- Keeps a flywheel at its distance from a ball bearing on a 15 mm shaft, and turns with them at 300 rpm.
- Datum: the bearing's outer side face. The flywheel's hub, 28 mm across, starts 39 mm from it.
- The bearing's inner ring is about 21.4 mm across; nothing may touch the parts outside it, which stand still.
- Room: it passes through a fixed opening of 28 mm.
- An M6 screw in the shaft's end clamps hub, spacer and inner ring together with up to 9 kN.
- Indoor use, in view, some damp.
- 200 needed each year.

This is a plain ring, 39 mm long, turned from free-cutting bar and parted off in one chucking. The length matters, because it places the flywheel's groove in line with the belt.

The outside is 21 mm. That covers nearly the whole face of the inner ring without reaching past it, and leaves 3.5 mm all round in the fixed opening. The bore is 15.2 mm, so the ring slides over the shaft without needing a fit.

Under the screw's 9 kN, the section of 165 mm² carries 55 MPa, well within this steel. Chamfers of 0.3 mm keep burrs off the clamped faces. Paint covers only the outside, since that shows. The bore and both end faces are masked and wiped with oil against the damp: paint would tighten the bore, and on the end faces it would creep under the clamp and slacken the screw.

CAD program (CadQuery, mm):

```python
"""Flywheel spacer."""

import cadquery as cq

BEARING = {"6202": (15, 35, 11), "6001": (12, 28, 8), "626": (6, 19, 6)}
SHAFT_D = 15
SHOULDER_D = 21
BEARING_Y = 48  # inner face of the main bearings
BEARING_OUT_Y = BEARING_Y + BEARING["6202"][2]
BELT_Y = 120
HUB_BACK = 22
bore = SHAFT_D + 0.2
outside = SHOULDER_D
length = BELT_Y - HUB_BACK - BEARING_OUT_Y
edge = 0.3

result = (
    cq.Workplane("XY")
    .circle(outside / 2)
    .circle(bore / 2)
    .extrude(length)
    .edges("%CIRCLE")
    .chamfer(edge)
)
```
